We need the container for a cheap 60 mL laboratory reagent bottle, 500,000 a year. It must hold 60 mL below the neck, within 45 mm across and 90 mm high.

Sizes are from the lip, downwards. The screw cap has a 20.1 mm thread groove, right-hand, pitch 3.175 mm. Its rim is 24 mm wide and ends 11.1 mm down. Its sealing ring reaches 2.1 mm into the mouth, tapering from 13.7 mm at the tip to 14.2 mm, then opening as a 45° cone. It must be squeezed 0.1 mm a side, and its cone can push down with 475 N.

The neck is 20-415: crest 19.5 to 19.9 mm, root 17.35 to 17.75 mm, shoulder 18.5 to 19.2 mm down. A shrink band over the cap needs an anchor below it.

Contents are dilute acids, bases and alcohols, and the level must show. The bottle is autoclaved open at 121 °C, must drain inverted, and stands on a 10° slope with its 2 g cap on.

The ring's 0.1 mm squeeze decides the process. The mouth has to be moulded, not blown, so the bottle is injection blow moulded in natural medical polypropylene, which also bears the autoclave and shows the level. A core rod forms a straight 14 mm bore and a 45° seat, 0.5 mm deep, for the cone. The cone touches 18 mm² of it, seen along the axis, so 475 N presses with 26 MPa. That is not far below yield and needs a test.

The body is 40 mm wide with a 1.2 mm wall and holds 63 mL. An 8 mm heel radius keeps the blown corner from thinning sharply and washes clean, yet leaves a standing ring of 12 mm outer radius, enough for about 15° of tilt. The base is pushed up 1.5 mm to lift the gate scar. The shoulder slopes at 15° to drain.

A 23.8 mm flange, 14.3 mm below the lip, anchors the band and clears the cap's rim by more than 3 mm. Lip to shoulder is 19.2 mm, at the limit, so the tool must not run long.

CAD program (CadQuery, mm):

```python
"""Bottle. Z runs up its axis from the bench it stands on; the lip, the brief's datum, is at Z = 81."""

from math import cos, radians, tan
import cadquery as cq

BODY_D = 40
WALL = 1.2
HEEL_R = 8
SHOULDER_R = 6
SHOULDER_Z = 61.8
SHOULDER_SLOPE = 15
NECK_D = 17.1
BLEND_R = 0.3
FLANGE_D = 23.8  # anchors a shrink band
FLANGE_Z = 66.1
FLANGE_EDGE = 0.7
FLANGE_ROOT = 1.2
STAND_D = 22  # the base is pushed up inside this ring
PUSH_UP = 1.5  # keeps the gate scar off the bench
SEAM_W = 0.2  # the line that the mould's parting leaves on wall, shoulder and flange
SEAM_H = 0.05
ROOT_D = 17.5
THREAD_D = 19.9  # the neck's crest is 19.7 and the cap's groove 20.1; both are drawn plain at one size
FINISH_H = 19.2  # shoulder to lip
THREAD_START = 0.8  # below the lip
THREAD_L = 8.5
RUN_OUT = 0.4
BORE_D = 14  # straight from seat to shoulder, as the core rod moulds it
SEAT_H = 0.5  # 45 degree seat in the mouth
SEAT_D = BORE_D + 2 * SEAT_H
LIP_Z = SHOULDER_Z + FINISH_H
THREAD_TOP = LIP_Z - THREAD_START - RUN_OUT
THREAD_END = THREAD_TOP - THREAD_L
CAP_Z = 69.9


def slope(degrees):
    return tan(radians(degrees))


def shoulder_z(r, inset):
    """Height of the shoulder's cone at radius r, inset from the outer skin."""
    return SHOULDER_Z + (NECK_D / 2 - r) * slope(SHOULDER_SLOPE) - inset / cos(radians(SHOULDER_SLOPE))


def body_section(inset, neck):
    """Half section of base, wall and shoulder, inset from the outer skin, closed by the neck's points."""
    r = BODY_D / 2 - inset
    heel, shoulder = (r, inset), (r, shoulder_z(r, inset))
    start, stand = (0, PUSH_UP + inset), (STAND_D / 2, inset)
    base = cq.Edge.makeSpline(
        [cq.Vector(*start), cq.Vector(*stand)],
        tangents=[cq.Vector(1, 0), cq.Vector(1, 0)],
    )
    sides = cq.Wire.makePolygon([cq.Vector(*p) for p in (stand, heel, shoulder, *neck, start)])
    return (
        cq.Sketch()
        .face(cq.Wire.assembleEdges([base, *sides.Edges()]))
        .reset()
        .vertices(cq.selectors.NearestToPointSelector((*heel, 0)))
        .fillet(HEEL_R - inset)
        .reset()
        .vertices(cq.selectors.NearestToPointSelector((*shoulder, 0)))
        .fillet(SHOULDER_R - inset)
        .reset()
    )


def bottle_form():
    """The outside of the bottle: body, neck, flange and thread."""
    neck = [
        (NECK_D / 2, SHOULDER_Z), (NECK_D / 2, FLANGE_Z - FLANGE_ROOT / 2),
        (FLANGE_D / 2, FLANGE_Z - FLANGE_EDGE / 2), (FLANGE_D / 2, FLANGE_Z + FLANGE_EDGE / 2),
        (ROOT_D / 2, FLANGE_Z + FLANGE_ROOT / 2), (ROOT_D / 2, THREAD_END - RUN_OUT),
        (THREAD_D / 2, THREAD_END), (THREAD_D / 2, THREAD_TOP),
        (ROOT_D / 2, LIP_Z - THREAD_START), (ROOT_D / 2, LIP_Z), (0, LIP_Z),
    ]
    neck_and_flange = cq.selectors.BoxSelector(
        (1, SHOULDER_Z - BLEND_R, -1), (BODY_D, FLANGE_Z + FLANGE_ROOT, 1)
    )
    section = (
        body_section(0, neck)
        .vertices(neck_and_flange)
        .fillet(BLEND_R)
        .reset()
        .vertices(cq.selectors.NearestToPointSelector((ROOT_D / 2, LIP_Z, 0)))
        .fillet(BLEND_R)
        .reset()
    )
    form = cq.Workplane("XZ").placeSketch(section).revolve(360, (0, 0, 0), (0, 1, 0))
    # Mould seam
    outline = section.wires().val().offset2D(SEAM_H)[0]
    seam = (
        cq.Workplane("XZ")
        .placeSketch(cq.Sketch().face(outline))
        .extrude(SEAM_W / 2, both=True)
        .intersect(
            cq.Workplane("XY", origin=(0, 0, HEEL_R))
            .box(BODY_D, BODY_D, CAP_Z - HEEL_R, centered=(False, True, False))
        )
        .mirror("YZ", union=True)
    )
    return form.union(seam)


# Bore and seat
bore = [
    (BORE_D / 2, shoulder_z(BORE_D / 2, WALL)), (BORE_D / 2, LIP_Z - SEAT_H),
    (SEAT_D / 2, LIP_Z), (0, LIP_Z),
]
room = (
    body_section(WALL, bore)
    .vertices(cq.selectors.NearestToPointSelector((BORE_D / 2, SHOULDER_Z, 0)))
    .fillet(WALL)
    .reset()
)

result = bottle_form().cut(
    cq.Workplane("XZ").placeSketch(room).revolve(360, (0, 0, 0), (0, 1, 0))
)
```
